- Closes the top of one end wall of a steel walk-in cabin, 3100 mm long outside. One per cabin, 150 a year.
- Datum: the wall's left outer corner seen from outside, at the rail's underside.
- At both corners it meets, at right angles and flush all round, a rail 80 wide and 120 high.
- It rests on posts and panels up to 80 deep, except over a doorway from x = 690 to 2410.
- It carries the roof's edge: 1.8 kN/m of snow.
- Two door stays turn below it at x = 859 and 2241, 64 in from the outer face. Their arms pass 0.4 under the rail, and lie along it toward mid-doorway when the doors are shut. Gusts pull each sideways with 1.8 kN.
- The stays' M10 threads are in a steel strip, 20 x 10 x 1422, which the rail houses and holds. The screws' 12 mm shoulders must seat on that strip.
- Outdoors; the inside can't be painted after assembly.

The neighbours set the outline, 80 x 120, so this is stock rectangular tube in S235, with a 4 mm wall. Over the doorway snow gives 1.8 x 1.72² / 8 = 0.67 kN·m; on a section modulus of 50,400 mm³ that is 13 MPa.

The ends are mitred at 45°. The corner welds then seal the joints, but inside, the tube stays open to the neighbouring rails. The two stay holes stay open too, and keep a gap of 0.25 mm round each shoulder. To keep the bare inside dry, they and the neighbours' holes must be plugged while the cabin is washed and painted, and the gaps filled with sealant when the screws go in.

A 4 mm wall would hold fewer than three turns of M10, which is why the threads are in the strip. Below them the rail has plain clearance holes, 12.5 for the shoulders. Two 10 mm holes at x = 919 and 2181, 60 inward of the pivots, take plug welds that hold the strip in line. These must be ground flush, or the stay arms catch on them.

The strip must lie flat, and doesn't yet. Its edge is 2 mm from the rail's inner side, and stock tube has inside corners of about 4 mm: still square-edged, the strip would ride up by 0.5 mm and tilt the screws. The strip's designer is therefore asked for a 3 mm chamfer along its lower edge on that side. That clears the corner by 1 mm, and leaves the screws' shoulders their whole seat. The model draws only the rail, without the strip.

The model, in CadQuery:

```python
"""Left top rail."""

import cadquery as cq

WIDTH = 3100
WALL = 80
TOP_RAIL_H, TOP_RAIL_WALL = 120, 4
END_DOOR_W = 1720
END_DOOR_X = (WIDTH - END_DOOR_W) / 2
HINGE_OUT = 31
STAY_X = 200
STAY_Y = 64
STAY_SCREW_D = 12
PLUG_IN = 60


def hollow_section(length, width, height, wall):
    """Rectangular tube, with corners of 1.5 walls outside and 1 wall inside."""
    outside = (
        cq.Workplane("XY")
        .box(length, width, height, centered=False)
        .edges("|X")
        .fillet(1.5 * wall)
    )
    inside = (
        cq.Workplane("XY")
        .box(length, width - 2 * wall, height - 2 * wall, centered=False)
        .edges("|X")
        .fillet(wall)
        .translate((0, wall, wall))
    )
    return outside.cut(inside)


def stay_pivots(start, width):
    """Where the stays of a doorway's left and right leaf turn."""
    return [start - HINGE_OUT + STAY_X, start + width + HINGE_OUT - STAY_X]


LEFT_STAYS = stay_pivots(END_DOOR_X, END_DOOR_W)
length = WIDTH
height = TOP_RAIL_H
wall = TOP_RAIL_WALL
stays = LEFT_STAYS

mitres = (
    cq.Workplane("XY", origin=(0, 0, -1))
    .polyline([(-1, -1), (length + 1, -1), (length - WALL - 1, WALL + 1), (WALL + 1, WALL + 1)])
    .close()
    .extrude(height + 2)
)
stay_holes = (
    cq.Workplane("XY")
    .pushPoints([(x, STAY_Y) for x in stays])
    .circle((STAY_SCREW_D + 0.5) / 2)
    .extrude(wall)
)
# plug welds of the stay strip
plug_holes = (
    cq.Workplane("XY")
    .pushPoints([(x, STAY_Y) for x in (stays[0] + PLUG_IN, stays[-1] - PLUG_IN)])
    .circle(10 / 2)
    .extrude(wall)
)

result = (
    hollow_section(length, WALL, height, wall)
    .intersect(mitres)
    .cut(stay_holes)
    .cut(plug_holes)
)
```
